Heights are from the deck that the brake stands on.

- Job: blocks a toothed wheel in a robot joint when power fails.
- Guide: bronze sleeve, bore 8, from the deck down to a floor at -8 mm. A Ø2.5 hole in the middle of the floor lets the air in and out.
- Wheel: its underside is at 1.9 mm and its top at 3.4 mm. The guide's axis lies 1.5 mm outside the tips of the teeth.
- Spring: Ø5.5, free length 11.8 mm, 0.25 N/mm, standing on the floor.
- Solenoid above, on the same axis: its plunger tip stands at 5.4 mm when energised and can rise 2.3 mm. It pushes with 1 N at first and holds with 2 N. The plunger weighs 2 g, and the pin lifts it on its way up.
- Load: 80 N sideways from a tooth, with impact.
- The pin must be quick: a gap in the wheel lasts about 5 ms. The arm may hang any way up.
- 9,000 a year.

The part needs two diameters. The Ø7.96 body blocks the teeth. Above it a Ø2 stem, 4 mm long, reaches the plunger, and with the pin down only this stem stands beside the wheel, 0.5 mm clear of the tips.

Down, the body's top is at 1.4 mm, half a millimetre under the wheel. Up, it is at 3.7 mm, through the wheel, with 5.3 mm still guided in the sleeve. The top edge is left square so that a tooth can't ride over it and push the pin down.

The body is 9 mm long and bored Ø6 × 7.5 from below. The bore holds the spring and brings the pin down to about 2 g. With the plunger that makes 4 g, which the spring throws through the wheel's thickness in about 4 ms, within the gap's 5 ms. The spring gives about 0.4 N with the pin up and 1 N with it down, both within the solenoid's push. At 80 N the hollow wall bends at only about 6 MPa.

It is turned from 42CrMo4, hardened to 48 HRC against the teeth, and ground to run in the sleeve.

The part in CadQuery (millimetres):

```python
"""Brake pin. z = 0 is the top of its body, 1.4 mm above the deck with the pin down; the stem points up."""

import cadquery as cq

FIT = 0.02
PIN_D = 8
PIN_L = 9
PIN_STEM = (2, 4)
PIN_HOLLOW = (6, 7.5)


def brake_pin():
    """The body blocks the wheel, with a square edge that no tooth can cam down; the solenoid presses on the stem, which lets the wheel pass."""
    r, (stem_d, stem_h) = PIN_D / 2 - FIT, PIN_STEM
    hollow_d, hollow_h = PIN_HOLLOW
    return (
        cq.Workplane("XY")
        .circle(r)
        .extrude(-PIN_L)
        .faces("<Z")
        .edges()
        .chamfer(0.3)
        .faces(">Z")
        .workplane()
        .circle(stem_d / 2)
        .extrude(stem_h)
        .faces(">Z")
        .edges()
        .chamfer(0.2)
        .faces("<Z")
        .workplane()
        .hole(hollow_d, hollow_h)
    )


result = brake_pin()
```
